Inside each side beam of a tracked undercarriage, a recoil spring pushes rearward against a wall. This is that wall. All sizes are from the spring's axis.

- Beam: an inverted channel, inner walls 67 to either side, underside of the top 57 above, inner corners of radius 10. The wall is welded in.
- Strips along the walls reach up to 70 below the axis; stay above them.
- The spring's seat has a flange of 98 that bears on the wall, and a nose of 62 that enters it. The nose has a flat 27 from the axis, on the outboard side, and its last 18, behind the wall, taper to 42.
- The seat is pushed in blind from the front, and must not turn, as a grease valve ahead of it has to keep facing outboard.
- Load: 62 kN rearward when the drive stalls astern.
- Make 100 a year, for use in mud.

At 62 kN the wall bends between the webs. Taken as resting on the two webs alone, the section through the hole sees 31 kN × 41 mm / 3.87 cm³ = 330 MPa. That is just under the yield of S355 plate at 20 mm, and the weld along the top relieves it further. At 15 mm it would be near 585 MPa, so 20 mm it is.

The piece is laser cut, 133.6 wide, which leaves 0.2 mm a side to drop it between the webs. It reaches from 65 below the axis to the beam's top, with both upper corners cut off by 10 to pass the bends. The hole is 64 across with a flat at 28, 1 mm larger than the nose all round. The nose's taper finds the hole blind from up to 7 mm off, the play lets the rest of the nose follow, and the flat still stops the seat from turning.

The part in OpenSCAD (millimetres):

```openscad
// Bulkhead. Backs the spring's seat; the flat in its hole keeps the grease valve pointing outboard (+x). y is up, and the origin is on the spring's axis.

$fn = 96;

// of S355MC, the cold-forming grade, which bears a bend radius of one thickness
BEAM_W = 150;
BEAM_T = 8;
BEAM_R = 10;
BEAM_TOP = 280;
BULKHEAD_T = 20;
BULKHEAD_LOW = 150;
BULKHEAD_PLAY = 1;
WELD_GAP = 0.2;
TENSIONER_Z = 215;  // height of the spring's axis above the ground, from which BEAM_TOP and BULKHEAD_LOW count too
PILOT_D = 62;
PILOT_FLAT = 27;
INSIDE = BEAM_W / 2 - BEAM_T;

module outline() {
    x = INSIDE - WELD_GAP;
    low = BULKHEAD_LOW - TENSIONER_Z;
    top = BEAM_TOP - BEAM_T - TENSIONER_Z;
    polygon([
        [-x, low],
        [x, low],
        [x, top - BEAM_R],
        [x - BEAM_R, top],
        [-x + BEAM_R, top],
        [-x, top - BEAM_R]
    ]);
}

module pilot_hole() {
    difference() {
        circle(PILOT_D / 2 + BULKHEAD_PLAY);
        translate([PILOT_FLAT + BULKHEAD_PLAY, -PILOT_D])
            square([PILOT_D, 2 * PILOT_D]);
    }
}

linear_extrude(BULKHEAD_T, center = true)
    difference() {
        outline();
        pilot_hole();
    }
```
